This part joins a pool robot's rear roller to its track wheel and forms the roller's journal between them. Distances are from the end of the roller tube, outward. The tube is 50 mm across with a 45.6 mm bore, in which six ribs, 2.2 mm wide, stand 2 mm high; a brush mat 2.4 mm thick covers it to its end. A plain bearing from 8 to 35 mm has a 22.3 mm bore, which tapers by 0.6 degrees a side outward. The wheel's hexagonal socket, 18 mm across flats, runs from 35.3 to 46 mm and ends in a 3 mm web with a 4.8 mm hole, by which the wheel must be held. One track drives the other through the roller, with up to 3.8 N m when it jams. The tube has to flood and drain. Two go into each robot, 200,000 a year, and work in pool water.

The journal slides in water without grease, so the whole piece is acetal, moulded in one shot.

A plug 20 mm long enters the tube. Its six slots, 2.8 mm wide, take the tube's ribs, and 3.8 N m at 22 mm radius puts only 29 N on each. A 54 mm flange closes the tube and stops the mat's end. Six 3.5 mm holes in it let water in and out.

The journal starts at 22 mm and tapers with the bearing, so the play stays at 0.3 mm and the mould opens without a slide. The hexagon carries the wheel's torque by shape, and one 4.2 mm thread-forming screw in its end only has to hold the wheel on.

Solid acetal this thick would sink, so the journal is hollow from inside, which leaves a wall of about 2.8 mm. Six cored holes round the screw hole thin the hexagon. They lie toward its corners, where there is most material.

CAD program (FreeCAD, mm):

```python
"""Roller adapter."""

import FreeCAD as App
import Part
from FreeCAD import Vector
from math import cos, pi, radians, sin, tan

WALL = 3
SEAT_DRAFT = 0.6
PLAY = 0.3
PILOT = 3.3
REAR_JOURNAL = 22
REAR_BUSH_Y = (156, 183)
REAR_HEX = 18
REAR_HEX_Y = (183.3, 194)
ROLLER_D = 50
ROLLER_END = 148
TUBE_WALL = 2.2
TUBE_RIBS = 6
PLUG_L = 20


def polar(r, angle, centre=(0, 0)):
    return centre[0] + r * cos(radians(angle)), centre[1] + r * sin(radians(angle))


def rect(u0, u1, v0, v1, w):
    """A closed rectangular wire at level w."""
    return Part.makePolygon([Vector(u0, v0, w), Vector(u1, v0, w), Vector(u1, v1, w), Vector(u0, v1, w), Vector(u0, v0, w)])


def turned(sketch):
    """A sketch of (radius, level) revolved about the Z axis."""
    points = [Vector(r, 0, z) for r, z in sketch]
    face = Part.Face(Part.makePolygon(points + points[:1]))
    return face.revolve(Vector(0, 0, 0), Vector(0, 0, 1), 360)


def lean(length, draft=SEAT_DRAFT):
    return length * tan(radians(draft))


def peg(d, centre, a, b):
    """A round post or hole of diameter d at level a; draft narrows it toward b."""
    length = abs(b - a)
    return Part.makeCone(d / 2, d / 2 - lean(length), length, Vector(*centre, a), Vector(0, 0, b - a))


def pilot(d, centre, mouth, bottom):
    """The cored hole for a thread-forming screw."""
    return peg(d, centre, mouth, bottom)


def around(shape, count):
    return [shape.rotated(Vector(0, 0, 0), Vector(0, 0, 1), 360 * k / count) for k in range(count)]


def hexagon(flats, w, r=1.5):
    """A hexagonal wire at level w, its corners rounded to r."""
    arcs = []
    for k in range(6):
        centre = polar((flats / 2 - r) / cos(pi / 6), 60 * k)
        arcs.append([Vector(*polar(r, 60 * k + turn, centre), w) for turn in (-30, 0, 30)])
    edges = []
    for arc, following in zip(arcs, arcs[1:] + arcs[:1]):
        edges.append(Part.Arc(*arc).toShape())
        edges.append(Part.LineSegment(arc[-1], following[0]).toShape())
    return Part.Wire(edges)


def six_holes(a, b):
    return [peg(3.8, polar(6, 60 * k), a, b) for k in range(6)]


def tube_plug(d):
    """Feature: the flange that closes a roller tube at z = 0, its flooding holes, and the slotted plug that drives the tube."""
    r = d / 2 - TUBE_WALL - PLAY
    plug = turned([(0, 0), (r - WALL, 0), (r - WALL + lean(PLUG_L), -PLUG_L), (r - 1, -PLUG_L), (r - lean(PLUG_L), 1 - PLUG_L), (r, 0),
                   (d / 2 + 2, 0), (d / 2 + 2, WALL), (0, WALL)])
    rim = [e for e in plug.Edges if isinstance(e.Curve, Part.Circle) and abs(e.CenterOfMass.z - WALL) < 0.01]
    plug = plug.makeFillet(1, rim)
    inset = lean(PLUG_L + 1)
    slot = Part.makeLoft([rect(r - 4, r + 1, -1.4, 1.4, -PLUG_L - 1),
                          rect(r - 4 + inset, r + 1 - inset, -1.4 + inset, 1.4 - inset, 0)], True, True)
    hole = Part.makeCylinder(3.5 / 2, WALL + 2, Vector(*polar(r - WALL - 2.3, 30), -1))
    return plug.cut(around(slot, TUBE_RIBS)).cut(around(hole, TUBE_RIBS))


shoulder = REAR_BUSH_Y[0] - PLAY - ROLLER_END
start, end = [y - ROLLER_END for y in REAR_HEX_Y]

journal = turned([(0, 1), (14, 1), (13.8, shoulder), (REAR_JOURNAL / 2, shoulder),
                  (REAR_JOURNAL / 2 - lean(start - shoulder), start), (0, start)])
drive = Part.makeLoft([hexagon(REAR_HEX, start), hexagon(REAR_HEX - 0.2, end - 0.6), hexagon(REAR_HEX - 1.2, end)], True, True)
adapter = tube_plug(ROLLER_D).fuse(journal).fuse(drive).removeSplitter()

bore = turned([(0, -1), (11, -1), (10.9, shoulder - WALL), (8.2, shoulder - WALL), (8, end - 21), (0, end - 21)])
adapter = adapter.cut(bore)
adapter = adapter.cut([pilot(PILOT, (0, 0), end, end - 18), *six_holes(end, end - 18)])

result = adapter.removeSplitter()
Part.show(result)
```
